- Upper half of a drone's slide-in battery case; it protects two soft pouch cells for good. 100,000 a year.
- Datum: centreline x, y back from the front face, z up from the seam.
- Lower half: half width 16.6, length 77.1, tail radius 40; square lower edges along the sides, front edges bevelled 1.5, upright tail corners rounded 2. Its rim carries the energy director for a weld, 0.4 wide and 0.35 high. Three tongues just inside its walls, two in front and one at the tail, stand 1.5 above the seam to locate the upper half.
- Inside: cells 30 wide, y 9.5 to 72.5, up to z 7.55, long edges rounded 1.2; an upright circuit board 30 wide, y 7 to 8, up to z 8.3, corners rounded 2.
- On the board's front: a 4-way socket, 11 wide, up to z 2.5, facing forward; a micro USB socket at x 9, facing up; a charge lamp at x 2.8.
- The drone's tunnel: ceiling z 9.65. Two rails cut its upper corners at 45°, from (±14.6, 9.65) to (±16.4, 7.85).
- Upside down, the battery must not go in. The right way up, it should find the opening easily.

There is little height to share: the board reaches z 8.3 and the ceiling is at 9.65. A 1.0 mm wall with its top at z 9.45 leaves 0.15 mm over the board and 0.2 mm under the ceiling. ABS moulds well at that thickness and welds ultrasonically. A welded seam needs no screws beside the cells and can't be opened by the owner, so the rim is left plain for it.

The lid's long shoulders are bevelled at 45 degrees and pass the rails with 0.2 mm to spare. The other half is square, so an upside-down battery butts against them. The front edges are bevelled by 1.5 mm to find the opening.

Two pairs of ribs, 3 mm deep, hold the board in a 1.1 mm gap, so that plugging in doesn't push on the cells. The top has a window for the USB plug and a 1.2 mm hole for the lamp, and the front a notch for the socket. Inside corners are rounded.

The model, in FreeCAD:

```python
"""Battery lid, placed as in the drone: its front face is at y = 36.5 and the seam at z = 20.05."""

import FreeCAD as App
import Part
from FreeCAD import Vector
import math

SIDES = (1, -1)
DRAFT = 0.6
TAIL_Y, TAIL_R = 113.6, 40
PACK_X, PACK_Y, PACK_Z0, PACK_Z1, PACK_WALL = 16.6, 36.5, 10.6, 29.5, 1.0
PACK_MID = (PACK_Z0 + PACK_Z1) / 2
PACK_SHOULDER = 2
PACK_CORNER = 2
PACK_NOSE = 1.5
PACK_BOARD = (30, 16.6, 1.0)
PACK_BOARD_Y = 44.5
CHARGE_X = 9
LAMP_X = 2.8
CONNECTOR = (11, 5)

Z = Vector(0, 0, 1)

# centre of the right-hand tail corner, and the angle its rounding turns through
CORNER_X = PACK_X - PACK_CORNER
CORNER_ANGLE = math.acos(CORNER_X / (TAIL_R - PACK_CORNER))
CORNER_Y = TAIL_Y - TAIL_R + (TAIL_R - PACK_CORNER) * math.sin(CORNER_ANGLE)


def prism(points, along):
    return Part.Face(Part.makePolygon(points + points[:1])).extrude(along)


def hull_plan(inset, z):
    """The corners of the plan at height z, counterclockwise from the right end of the front."""
    x, y, r = PACK_X - inset, PACK_Y + inset, TAIL_R - inset
    nose = PACK_NOSE - inset * (2 - math.sqrt(2))
    half = [
        (x - nose, y),
        (x, y + nose),
        (x, CORNER_Y),
        (r * math.cos(CORNER_ANGLE), TAIL_Y - TAIL_R + r * math.sin(CORNER_ANGLE)),
    ]
    return [Vector(px, py, z) for px, py in half] + [Vector(-px, py, z) for px, py in half[::-1]]


def hull(inset, z0, z1):
    """The plan drawn up from z0 to z1; it narrows on the way by the draft."""
    low = hull_plan(inset, z0)
    high = hull_plan(inset + (z1 - z0) * math.tan(math.radians(DRAFT)), z1)
    turn = math.degrees(CORNER_ANGLE)
    arcs = {  # the rounded sides: centre and angle
        2: (Vector(CORNER_X, CORNER_Y, 0), turn),
        3: (Vector(0, TAIL_Y - TAIL_R, 0), 180 - 2 * turn),
        4: (Vector(-CORNER_X, CORNER_Y, 0), turn),
    }
    faces = []
    for i in range(len(low)):
        j = (i + 1) % len(low)
        if i in arcs:
            centre, angle = arcs[i]
            faces.append(Part.LineSegment(low[i], high[i]).toShape().revolve(centre, Z, angle))
        else:
            faces.append(Part.Face(Part.makePolygon([low[i], low[j], high[j], high[i], low[i]])))
    caps = []
    for z in (z0, z1):
        rim = [e for f in faces for e in f.Edges if abs(e.CenterOfMass.z - z) < 0.001]
        caps.append(Part.Face(Part.Wire(rim)))
    return Part.Solid(Part.Shell(faces + caps))


def pack_form(inset=0.0):
    """The upper half as a solid, or with inset the room in it. The nose is bevelled all round to find the door."""
    top, slant = PACK_Z1 - inset, inset * (2 - math.sqrt(2))
    x, y, nose = PACK_X - inset, PACK_Y + inset, PACK_NOSE - slant
    form = hull(inset, PACK_MID, top)
    form = form.cut(prism(
        [Vector(-PACK_X, y + u, top + v) for u, v in ((-1, -nose - 1), (nose + 1, 1), (-1, 1))],
        Vector(2 * PACK_X, 0, 0)))
    bevel = PACK_SHOULDER + 0.1 - slant
    for s in SIDES:
        form = form.cut(prism(
            [Vector(s * (x + u), 0, top + v) for u, v in ((1, -bevel - 1), (1, 1), (-bevel - 1, 1))],
            Vector(0, TAIL_Y + 1, 0)))
    return form.Solids[0]


def pack_room():
    """The room in a half, with all its corners rounded."""
    return pack_form(1.5 * PACK_WALL).makeOffsetShape(PACK_WALL / 2, 0.0001, inter=True, join=0)


def socket_notch():
    width = CONNECTOR[0] + 0.3
    return Part.makeBox(width, 3, CONNECTOR[1] / 2 + 0.15, Vector(-width / 2, PACK_Y - 1, PACK_MID))


def charge_port(z0, z1):
    port = Part.makeBox(8.2, 3.3, z1 - z0, Vector(CHARGE_X - 4.1, PACK_BOARD_Y - PACK_BOARD[2] - 3.1, z0))  # micro USB B
    upright = [e for e in port.Edges if abs(e.Vertexes[0].Z - e.Vertexes[1].Z) > 0.001]
    return port.makeFillet(0.5, upright)


outside = PACK_Z1
inside = outside - PACK_WALL

case = pack_form().cut(pack_room()).cut(socket_notch())

# ribs that hold the board
rib_x = PACK_BOARD[0] / 2 - 0.9
rib_limit = pack_form(PACK_WALL / 2)
ribs = []
for s in SIDES:
    for y in (PACK_BOARD_Y + 0.05, PACK_BOARD_Y - PACK_BOARD[2] - 1.05):
        rib = Part.makeBox(PACK_X - rib_x, 1, 3, Vector(min(s * rib_x, s * PACK_X), y, inside - 3))
        ribs.append(rib.common(rib_limit))
case = case.multiFuse(ribs).removeSplitter()

case = case.cut(charge_port(inside, outside))
# the charge lamp shines through here
case = case.cut(Part.makeCylinder(0.6, PACK_WALL, Vector(LAMP_X, PACK_BOARD_Y - PACK_BOARD[2] - 0.6, inside)))

result = case.removeSplitter()
Part.show(result)
```
